Two kinds of pinned joint in a mower's deck lift should share one pin, so that dealers stock a single spare for both.

- Joint A: a crank 8 mm thick with a bronze bush, whose flange adds 2 mm, then a square tube 25 mm wide with 2 mm walls.
- Joint B: an actuator eye 24 mm wide between two 5 mm plates that stand 25 mm apart.
- All bores are 12 mm or just over; the two plates have short slots of that width.
- Load: 2 kN peak across the pin. In joint A the crank sits outside the tube.
- The joints swing through up to about 50°, slowly, in dirt and rain.
- Fitted from the inboard side; 20 mm is free beyond the outboard face.
- It must come out in a small workshop without drilling or pressing.
- 1800 a year.

Both stacks add up to 35 mm, so one length fits: 36 mm from the head to the clip's groove, with 1 mm of play.

Joint A sets the strength, because the crank loads the pin 7.5 mm outside the tube's near wall. On an 11.9 mm shank that is 2000 × 7.5 / 165 = 91 MPa, well within C45. The 0.1 mm under the bore lets it turn and slide out by hand.

An 18 mm head, 3 mm thick, stops it on the inboard side. At the other end a 10 mm groove, 1.25 mm wide, takes a snap-on retaining clip, which comes off with a screwdriver. The groove lies outside the stack, so no bending reaches it. The tail ends 4.5 mm past the grip, inside the free space, and its 1 mm chamfer finds the holes.

It is turned from bar and zinc plated against rust.

The part in CadQuery (millimetres):

```python
"""Tie pin."""

import cadquery as cq

CRANK_T = 8
BUSH_FLANGE = 2
PLAY = 0.5
PIN_D = 12
PIN_HEAD = 18
CLIP_GROOVE = 10
RUNNING = 0.1
TIE = 25
TIE_PIN_GRIP = CRANK_T + BUSH_FLANGE + 2 * PLAY + TIE

CLIP_SLOT, PIN_TAIL = 1.25, 4.5


def ring(bore, outside, length):
    return cq.Workplane("XY").circle(outside / 2).circle(bore / 2).extrude(length)


grip = TIE_PIN_GRIP

result = (
    cq.Workplane("XY")
    .workplane(offset=-3)
    .circle(PIN_HEAD / 2)
    .extrude(3)
    .union(
        cq.Workplane("XY")
        .circle((PIN_D - RUNNING) / 2)
        .extrude(grip + PIN_TAIL)
        .faces(">Z")
        .chamfer(1)
    )
    .cut(ring(CLIP_GROOVE, PIN_HEAD, CLIP_SLOT).translate((0, 0, grip)))
)
```
